This block encloses and insulates a 10 kV indoor transformer, 75 kV impulse, 24 kg, carried by two people. From the middle of its four M6 inserts on the underside, x lengthwise, the wrapped earthed core fills x = -106 to 108, y = ±33, z = 6 to 157 mm, with feet to y = ±59 below z = 16; the coils fill x = ±57, y = ±68, z = 73 to 191, live to y = ±66 and needing 8 mm of cover. Brass inserts open at M10 (-52, 57, 232) and (52, -57, 232), 18 mm thick, 33 long, 20 N·m; M5 (-146, ±18, 28); M4 (-170, ±28, 27), under a 54 x 100 mm cover from x = -177; and M6 (±45, ±45, 0). Frame bolts with 24 mm washers at x = -167, -140 and 134, y = ±63 need room; 3,000 a year, within 375 x 165 mm.

Silica-filled epoxy, cast round the parts by pressure gelation, insulates and holds them in one step. The mould's sides, ends, top and floor each leave square to their face. The ledge's M5 inserts stand 1 mm proud and would catch the end as it leaves, so a loose plate on the ledge must hold its four inserts; it is unscrewed and lifted off once the end is away.

Live parts at y = ±66 plus 8 mm set the width at 148 mm. The main block is 236 mm long, with 10 mm or more beyond the core. Above the core only the coils and line inserts need cover, so the ends step in to a 164 mm top.

The ledge is 59 x 100 mm and 27 mm high. Its sides stay 13 mm from the bolts' centres, clear of a 12 mm washer radius.

For carrying, a groove 21.5 mm high and 23 mm deep runs along each side, narrowing 1.5 mm top and bottom so that the mould side draws out. Each groove bears about 118 N.

The line inserts stand in 10.5 mm bosses and project 1.5 mm, so a lug clamps on brass and not on resin. Their torque puts about 1.4 MPa on the resin.

The model, in build123d:

```python
"""Body. z = 0 is the underside of the 4 mm base plate beneath it, so heights here are 4 mm more than from the body's own underside."""

from math import acos, cos, radians, sin, tan
from build123d import *

PLATE_T = 4
WIDTH = 148
FIX_X = 45
FIX_Y = 45
BODY_L, TOP_Z, TOP_L, EDGE_R = 236, 224, 164, 1
NECK_L, NECK_Z, SHOULDER_L, SHOULDER_Z = 172, 215, 228, 188
BEVEL_Y, BEVEL_Z = 41, 219
CORNER, CORNER_Z, CORNER_TIP_Z = 24, 145, 160
GRIP_H, GRIP_Y, GRIP_DRAFT, GRIP_R = 21.5, 51, 1.5, 2
LEDGE_L, LEDGE_W, LEDGE_Z = 59, WIDTH - 2 * CORNER, 31
LEDGE_X = -BODY_L / 2 - LEDGE_L
RIDGE_L, RIDGE_W, RIDGE_APEX, RIDGE_R, RIDGE_END_R = 135, 42, 14, 15, 5
POLE_X, POLE_Y, BOSS_D, BOSS_TOP_D, BOSS_H, BOSS_R = 52, 57, 30, 23, 10.5, 2.5
POLE_Z = TOP_Z + BOSS_H + 1.5
OVAL_X, OVAL_Y, OVAL_L, OVAL_W, OVAL_DEPTH, SEAM_W, SEAM_H = 19, 51, 16, 12, 0.5, 0.6, 0.2
TERMINAL_X, TERMINAL_Y, TERMINAL_Z = -146, 18, LEDGE_Z + 1
DRAFT = 1
SEAL_X = 7
SEAL_Y = 28
WINDOW_L = 120
WINDOW_H = 56
WINDOW_R = 4
STACK = 60
LIMB = 42
CORE_L, CORE_H, CORE_R = WINDOW_L + 2 * LIMB, WINDOW_H + 2 * LIMB, WINDOW_R + LIMB
SADDLE_L, SADDLE_T, SADDLE_Z = CORE_L - 2 * CORE_R, 3, 14
ARM_W = SADDLE_L - 2 * FIX_X
CORE_Z = SADDLE_Z + SADDLE_T + CORE_H / 2
BAND_T = 0.6
BUCKLE_L = 25
BUCKLE_W = 22
BUCKLE_T = 2.5
PAD = 3
COIL_Z = CORE_Z + (CORE_H - LIMB) / 2
TUBE_IN = 0.7
TUBE_OUT = PAD
SECONDARY_OUT = 9
EARTH_SCREEN_OUT = 9.5
BOBBIN_IN, BOBBIN_OUT, PRIMARY_OUT, SCREEN_OUT, CHEEK_OUT = 13, 18, 33, 36, 38
TUBE_L, SECONDARY_L, SECTION_L, SECTION_GAP, CHEEK_T, SCREEN_L, SCREEN_R = WINDOW_L - 2 * PAD, 108, 40, 10, 4, 34, 2
SECTION_X, PRIMARY_L = (SECTION_L + SECTION_GAP) / 2, 2 * SECTION_L + SECTION_GAP
BOBBIN_L = PRIMARY_L + 2 * CHEEK_T
GUIDE_W, GUIDE_RAMP, NOSE_W, NOSE_T, BOBBIN_PLAY, CHEEK_SLOT = 4, 10, 10, 3, 0.15, 8
PRIMARY_INSERT = (10, 23, 18, 33, 4)
SECONDARY_INSERT = (5, 10, 10, 15, 5)
COVER_INSERT = (4, 10, 7, 15, 0)
BASE_INSERT = (6, 15, 12, 25, 4)
PITCH = {4: 0.7, 5: 0.8, 6: 1, 8: 1.25, 10: 1.5}
GROOVE_W, GROOVE_DEPTH, GROOVE_FROM_END, PIN_D, PIN_R, INSERT_EDGE, COLLAR_D, COLLAR_H = 2, 0.7, 4, 3, 1, 0.5, 16, SADDLE_Z - PLATE_T
RUN_OUT, DRILL_POINT = 2.5, 140
UP = (Align.CENTER, Align.CENTER, Align.MIN)
DOWN = (Align.CENTER, Align.CENTER, Align.MAX)
SIDES = (-1, 1)
HALF_TURNS = (Rot(0, 0, 0), Rot(0, 0, 180))
CORE = Pos(0, 0, CORE_Z)
COIL = Pos(0, 0, COIL_Z)
SECTIONS = [turn * COIL * Pos(-SECTION_X, 0, 0) for turn in HALF_TURNS]  # the bobbin is turned between them, so that their voltages add
FIXINGS = [Pos(s * FIX_X, t * FIX_Y, PLATE_T) * Rot(180, 0, 0) for t in (1, -1) for s in SIDES]
POLES = [turn * Pos(-POLE_X, POLE_Y, POLE_Z) for turn in HALF_TURNS]
TERMINALS = [Pos(TERMINAL_X, s * TERMINAL_Y, TERMINAL_Z) for s in SIDES]
COVER = Pos(LEDGE_X, 0, LEDGE_Z)
SEALS = [COVER * Pos(SEAL_X, s * SEAL_Y, 0) for s in SIDES]
THIN_LEAD, THICK_LEAD = (1.5, 3.7), (2.3, 5.8)  # outside, bend radius
POLE_PIN_Z = POLE_Z - PRIMARY_INSERT[3] - PRIMARY_INSERT[4] / 2
TERMINAL_PIN_Z = TERMINAL_Z - SECONDARY_INSERT[3] - SECONDARY_INSERT[4] / 2
BASE_PIN_Z = PLATE_T + BASE_INSERT[3] + BASE_INSERT[4] / 2
LEG_X, LEAD_Y, RETURN_Z = (WINDOW_L + LIMB) / 2, STACK / 2 + PAD + 1.1, CORE_Z - (WINDOW_H + LIMB) / 2
LIMB_EDGE = Vector(SECTION_X + (SECTION_L + SCREEN_L) / 4, -STACK / 2, COIL_Z + LIMB / 2)
LINE_BEND = Vector(LIMB_EDGE.X, -POLE_Y, POLE_PIN_Z)
LINE_LEAD = [LIMB_EDGE + (LINE_BEND - LIMB_EDGE).normalized() * PRIMARY_OUT, LINE_BEND, (POLE_X - PIN_D / 4, -POLE_Y, POLE_PIN_Z)]
PRIMARY_LEADS = [[(s * x, s * y, z) for x, y, z in LINE_LEAD] for s in SIDES]
SERIES_LINK = [(s * SECTION_GAP / 2, -STACK / 2 - BOBBIN_OUT - 2, COIL_Z) for s in SIDES]
START_LEAD = [(-SECONDARY_L / 2, -LEAD_Y, COIL_Z), (-LEG_X, -LEAD_Y, COIL_Z)]
FINISH_LEAD = [(SECONDARY_L / 2, LEAD_Y, COIL_Z), (LEG_X, LEAD_Y, COIL_Z), (LEG_X, LEAD_Y, RETURN_Z), (-LEG_X, LEAD_Y, RETURN_Z)]  # the third layer ends at the far end
SECONDARY_LEADS = [[*way, (-LEG_X, s * LEAD_Y, TERMINAL_PIN_Z), (TERMINAL_X + PIN_D / 4, s * TERMINAL_Y, TERMINAL_PIN_Z)]
                   for way, s in zip((START_LEAD, FINISH_LEAD), SIDES)]
DRAIN_Y = LEAD_Y - PAD + EARTH_SCREEN_OUT
COIL_DRAIN = [(SECONDARY_L / 2, -DRAIN_Y, COIL_Z), (WINDOW_L / 2, -DRAIN_Y, COIL_Z), (LEG_X, -LEAD_Y, COIL_Z), (LEG_X, -LEAD_Y, BASE_PIN_Z),
              (FIX_X + PIN_D / 4, -FIX_Y, BASE_PIN_Z)]
CORE_DRAIN = [(0, -LEAD_Y, BASE_PIN_Z), (-FIX_X / 2, -LEAD_Y, BASE_PIN_Z), (PIN_D / 4 - FIX_X, -FIX_Y, BASE_PIN_Z)]


def band_outline(grow=0):
    """The taut way round core and saddle."""
    wrap = acos(CORE_R / (CORE_R + SADDLE_T))
    half = [(SADDLE_L / 2, -CORE_H / 2 - SADDLE_T), (SADDLE_L / 2 + CORE_R * sin(wrap), CORE_R * (1 - cos(wrap)) - CORE_H / 2)]
    with BuildSketch() as outline:
        RectangleRounded(CORE_L, CORE_H, CORE_R)
        Polygon(*half, *[(-x, z) for x, z in reversed(half)], align=None)
        if grow:
            offset(amount=grow)
    return outline.sketch


def wrapped_core(build):
    """Core, band and frame under a build of tape, which ends on the coil tube."""
    with BuildPart() as arm:
        with BuildSketch(Plane.XY.offset(-(CORE_H + SADDLE_T) / 2)):
            SlotCenterToCenter(2 * FIX_Y, ARM_W + 2 * build, rotation=90)
        extrude(amount=SADDLE_T / 2 + build, both=True)
        fillet(arm.edges().filter_by(Plane.XY), build)
    with BuildPart() as buckle:
        with Locations(((CORE_L + BUCKLE_T) / 2, 0)):
            Box(BUCKLE_T, BUCKLE_W, BUCKLE_L)
        offset(amount=build)
    with BuildPart() as wrapped:
        with BuildSketch(Plane.XZ):
            add(band_outline(BAND_T + build))
            RectangleRounded(WINDOW_L - 2 * build, WINDOW_H - 2 * build, WINDOW_R - build, mode=Mode.SUBTRACT)
        extrude(amount=STACK / 2 + build, both=True)
        fillet(wrapped.edges().filter_by(Plane.XZ), build)
        with GridLocations(2 * FIX_X, 0, 2, 1):
            add(arm.part)
        add(buckle.part)
        Box(TUBE_L, WIDTH, CORE_H, align=UP, mode=Mode.SUBTRACT)
    return wrapped.part


def coil_layer(inner, outer, length):
    """A sleeve round the core's top limb."""
    with BuildPart() as layer:
        with BuildSketch(Plane.YZ):
            RectangleRounded(STACK + 2 * outer, LIMB + 2 * outer, outer)
            RectangleRounded(STACK + 2 * inner, LIMB + 2 * inner, inner, mode=Mode.SUBTRACT)
        extrude(amount=length / 2, both=True)
    return layer.part


def outer_rims(sleeve):
    return [edge for face in sleeve.faces().filter_by(Axis.X) for edge in face.outer_wire().edges()]


def make_coil_tube():
    """Its bore comes off a steel mandrel, with room for the band."""
    return coil_layer(TUBE_IN, TUBE_OUT, TUBE_L)


def make_secondary_winding():
    """Three layers of 56 turns, 92 wide. Wire and film build 5; soft crepe tape evens out the wire's bow and brings the coil up to size."""
    return coil_layer(TUBE_OUT, SECONDARY_OUT, SECONDARY_L)


def make_earth_screen():
    """Between the windings: one open turn of earthed copper foil with an insulated lap, under semiconducting tape."""
    return coil_layer(SECONDARY_OUT, EARTH_SCREEN_OUT, SECONDARY_L)


def make_primary_winding():
    """One of two sections: 54 layers of 156 turns build 14.4, on polyester film that leaves a margin of 3 at each cheek."""
    return coil_layer(BOBBIN_OUT, PRIMARY_OUT, SECTION_L)


def make_screen():
    """Semiconducting crepe tape puts round shoulders on the outer layer, whose last turn is bared to tie it to the line end."""
    with BuildPart() as screen:
        add(coil_layer(PRIMARY_OUT, SCREEN_OUT, SCREEN_L))
        fillet(outer_rims(screen.part), SCREEN_R)
    return screen.part


def make_bobbin(play=BOBBIN_PLAY):
    """A chamber for each section, between cheeks that stand over the screens."""
    with BuildPart() as bobbin:
        add(coil_layer(TUBE_OUT, CHEEK_OUT, BOBBIN_L))
        with GridLocations(2 * SECTION_X, 0, 2, 1):
            add(coil_layer(BOBBIN_OUT, 2 * CHEEK_OUT, SECTION_L), mode=Mode.SUBTRACT)
        fillet(outer_rims(bobbin.part), EDGE_R)
        with BuildSketch(Plane.YZ):
            RectangleRounded(STACK + 2 * BOBBIN_IN, LIMB + 2 * BOBBIN_IN, BOBBIN_IN)
        extrude(amount=BOBBIN_L / 2, both=True, taper=-DRAFT / 2, mode=Mode.SUBTRACT)
        for turn, flat, across in ((0, STACK, LIMB), (90, LIMB, STACK), (180, STACK, LIMB), (270, LIMB, STACK)):
            with BuildSketch(*[Plane(Rot(turn, 0, 0) * Plane.XZ.offset(s * (flat / 2 - GUIDE_W)).location) for s in SIDES]):
                with Locations(Pos(0, across / 2 + BOBBIN_IN + 1) * Rot(0, 0, 180)):  # ramped ribs beside the corners, where the secondary doesn't bow
                    Trapezoid(BOBBIN_L, BOBBIN_IN + 1 - EARTH_SCREEN_OUT - play, GUIDE_RAMP, align=UP[1:])
            extrude(amount=GUIDE_W / 2, both=True)
        with Locations(*[(0, 0, s * (LIMB + BOBBIN_IN + BOBBIN_OUT) / 2) for s in SIDES]):  # noses centre it between the wrapped legs
            Box(TUBE_L - 2 * play, NOSE_W, NOSE_T)
        with GridLocations(0, STACK + 2 * BOBBIN_OUT + CHEEK_OUT, 1, 2):  # slots for the series link and the resin
            Box(BOBBIN_L, CHEEK_OUT, CHEEK_SLOT, mode=Mode.SUBTRACT)
    return bobbin.part


def cast_insert(m, depth, d, length, pin, collar=False, tapped=True):
    """Knurled against turning and grooved against pulling out; its mouth is at z = 0."""
    with BuildPart() as part:
        Cylinder(d / 2, length, align=DOWN)
        if collar:
            Cylinder(COLLAR_D / 2, COLLAR_H, align=DOWN)
        rims = part.edges().filter_by(GeomType.CIRCLE).sort_by(Axis.Z)
        chamfer([rims[0], rims[-1]], INSERT_EDGE)
        with BuildSketch(Plane.XY.offset(GROOVE_FROM_END - length)):
            Circle(d)
            Circle(d / 2 - GROOVE_DEPTH, mode=Mode.SUBTRACT)
        extrude(amount=GROOVE_W, mode=Mode.SUBTRACT)
        if pin:
            Cylinder(PIN_D / 2, length + pin, align=DOWN)
            fillet(part.edges().sort_by(Axis.Z)[0], PIN_R)
        if tapped:
            drill_r, drilled = (m - PITCH[m]) / 2, depth + RUN_OUT * PITCH[m]
            with BuildSketch(Plane.XZ):
                Polygon((0, 0), (0, -drilled - drill_r / tan(radians(DRILL_POINT / 2))), (drill_r, -drilled),
                        (drill_r, -depth), (m / 2, -depth), (m / 2, 0), align=None)
            revolve(axis=Axis.Z, mode=Mode.SUBTRACT)
    return part.part


def make_primary_insert(tapped=True):
    return cast_insert(*PRIMARY_INSERT, tapped=tapped)


def make_secondary_insert(tapped=True):
    return cast_insert(*SECONDARY_INSERT, tapped=tapped)


def make_cover_insert(tapped=True):
    return cast_insert(*COVER_INSERT, tapped=tapped)


def make_base_insert(tapped=True):
    return cast_insert(*BASE_INSERT, collar=True, tapped=tapped)


def body_outside():
    end, side = BODY_L / 2, WIDTH / 2
    with BuildPart() as corner:  # a chamfer that runs out to a point under the shoulder
        with BuildSketch():
            Polygon((end - CORNER, side), (end, side - CORNER), (end, side), align=None)
        extrude(amount=CORNER_Z)
        loft([corner.faces().sort_by(Axis.Z)[-1], Vertex(end, side, CORNER_TIP_Z)])
        mirror(about=Plane.XZ)
        mirror(about=Plane.YZ)
    with BuildPart() as ridge:
        with BuildSketch(Plane.YZ) as section:
            Polygon((-RIDGE_W / 2, 0), (RIDGE_W / 2, 0), (0, RIDGE_APEX), align=None)
            fillet(section.vertices().sort_by(Axis.Y)[-1], RIDGE_R)
        extrude(amount=RIDGE_L / 2, both=True)
        with BuildSketch(Plane.XZ):
            Trapezoid(RIDGE_L, RIDGE_APEX, 45, align=UP[1:])
        extrude(amount=RIDGE_W, both=True, mode=Mode.INTERSECT)
        fillet(ridge.edges().filter_by(lambda e: e.center().Z > 1 and abs(e.center().X) > 1), RIDGE_END_R)
    with BuildPart() as body:
        with BuildSketch(Plane.XZ):
            half = [(end, PLATE_T), (end, SHOULDER_Z), (SHOULDER_L / 2, SHOULDER_Z), (NECK_L / 2, NECK_Z), (TOP_L / 2, TOP_Z)]
            Polygon(*half, *[(-x, z) for x, z in reversed(half)], align=None)
        extrude(amount=side, both=True)
        add(corner.part, mode=Mode.SUBTRACT)
        for plane in (Plane.YZ, Plane.YZ.rotated((0, 0, 180))):
            with BuildSketch(plane):  # bevel across from each pole
                Polygon((side, SHOULDER_Z), (side, TOP_Z), (BEVEL_Y, TOP_Z), (BEVEL_Y, BEVEL_Z), align=None)
            extrude(amount=end, mode=Mode.SUBTRACT)
            with BuildSketch(plane) as grip:  # carrying groove
                Polygon((side, LEDGE_Z), (side, LEDGE_Z + GRIP_H), (GRIP_Y, LEDGE_Z + GRIP_H - GRIP_DRAFT),
                        (GRIP_Y, LEDGE_Z + GRIP_DRAFT), align=None)
                fillet(grip.vertices().group_by(Axis.X)[0], GRIP_R)
            extrude(amount=end, both=True, mode=Mode.SUBTRACT)
        fillet(body.edges() - body.edges().group_by(Axis.Z)[0], EDGE_R)
        with BuildSketch(*[Plane.YZ.offset(s * (end - CORNER - EDGE_R)) for s in SIDES]):  # the mould's seams cross the grooves
            add(grip.sketch_local)
            offset(amount=-SEAM_H, mode=Mode.SUBTRACT)
            mirror(about=Plane.YZ)
            Rectangle(WIDTH - 2 * GRIP_R, TOP_Z, mode=Mode.INTERSECT)
        extrude(amount=SEAM_W / 2, both=True)
        with Locations((LEDGE_X + LEDGE_L, 0, PLATE_T)):
            Box(2 * LEDGE_L, LEDGE_W, LEDGE_Z - PLATE_T, align=UP)
        fillet(body.edges().filter_by(Axis.Z).group_by(Axis.X)[0], GRIP_R)
        with Locations((0, 0, TOP_Z)):
            add(ridge.part)
        fillet(body.edges(Select.LAST).group_by(Axis.Z, tol_digits=2)[0], RIDGE_END_R)
        with Locations(*[(s * POLE_X, -s * POLE_Y, TOP_Z) for s in SIDES]):
            Cone(BOSS_D / 2, BOSS_TOP_D / 2, BOSS_H, align=UP)
        roots, rims = body.edges(Select.LAST).filter_by(GeomType.CIRCLE).group_by(Axis.Z)
        fillet(rims, BOSS_R)
        fillet(roots, EDGE_R)
        with BuildSketch(Plane.XY.offset(TOP_Z)), Locations(*[(s * OVAL_X, -s * OVAL_Y) for s in SIDES]):
            Ellipse(OVAL_L / 2, OVAL_W / 2)  # a field for each pole's letter
        extrude(amount=-OVAL_DEPTH, mode=Mode.SUBTRACT)
    return body.part


def lead_room(path, d, bend_r):
    heading = (Vector(path[1]) - Vector(path[0])).normalized()
    start = Vector(path[0]) - heading * d / 2
    with BuildPart() as room:
        with BuildLine() as way:
            FilletPolyline(start, *path[1:], radius=bend_r) if len(path) > 2 else Line(start, path[1])
        with BuildSketch(Plane(start, z_dir=heading)):
            Circle(d / 2)
        sweep(path=way.wire())
    return room.part


def cast_in():
    """All that stands in the mould, with the threads plugged and the bobbin's glue."""
    groups = [(wrapped_core(PAD), [CORE]), (make_coil_tube(), [COIL]), (make_secondary_winding(), [COIL]), (make_earth_screen(), [COIL]),
              (make_bobbin(play=0), [COIL]), (make_primary_winding(), SECTIONS), (make_screen(), SECTIONS), (make_primary_insert(False), POLES),
              (make_secondary_insert(False), TERMINALS), (make_cover_insert(False), SEALS), (make_base_insert(False), FIXINGS)]
    leads = [lead_room(path, *THIN_LEAD) for path in (*PRIMARY_LEADS, SERIES_LINK)]
    leads += [lead_room(path, *THICK_LEAD) for path in (*SECONDARY_LEADS, COIL_DRAIN, CORE_DRAIN)]
    return [place * piece for piece, places in groups for place in places] + leads


with BuildPart() as body:
    add(body_outside())
    for piece in cast_in():
        add(piece, mode=Mode.SUBTRACT)

result = body.solids().sort_by(SortBy.VOLUME)[-1]
```
